- Sits between a piston and the shoulder of its rod in a small air cylinder, and stops a glued ring magnet from coming loose.
- Datum: the face toward the piston.
- Piston side: an 8.85 mm spigot with a 6.9 mm opening bears on the datum face. The magnet round it, 15.5 × 9 mm, lies 0.15 mm below.
- Rod side: a 7.97 mm shoulder presses on the holder; the rod's 6.27 mm pilot passes through.
- A rubber cushion with a 15 mm foot rests on the rod side. At the end of the stroke it presses with 201 N, mostly between 8.7 and 13.4 mm diameter.
- Clamping by an M6 thread at 2 N m, roughly 1.7 kN.
- Cylinder bore: 16 mm, not to be touched.
- Switches outside the cylinder must still sense the magnet.
- 5,000 a year.

A plain steel washer would draw in the magnet's field, so the disc is austenitic 303 stainless. It also carries the rod's shoulder, which presses on a narrow ring: 1.7 kN on 17.7 mm² is about 95 MPa.

Its 15.5 mm diameter covers the magnet fully and stays 0.25 mm clear of the bore. The 6.4 mm hole slips over the pilot.

Thickness is 1.5 mm. At the end of the stroke the cushion loads the rim outside the spigot with a lever of about 1.2 mm. 201 N × 1.2 mm over the spigot's 27.8 mm circumference bends the disc to about 23 MPa.

It is turned and drilled on the bar and parted off. The parted face is ground parallel, since a tilted disc would tilt the piston on its rod.

CAD program (build123d, mm):

```python
"""Magnet holder."""

from build123d import *

PILOT_D = 6.3
MAGNET_D = 15.5
HOLDER_T, HOLDER_HOLE = 1.5, PILOT_D + 0.1
UP = (Align.CENTER, Align.CENTER, Align.MIN)

with BuildPart() as holder:
    Cylinder(MAGNET_D / 2, HOLDER_T, align=UP)
    Hole(HOLDER_HOLE / 2)

result = holder.part
```
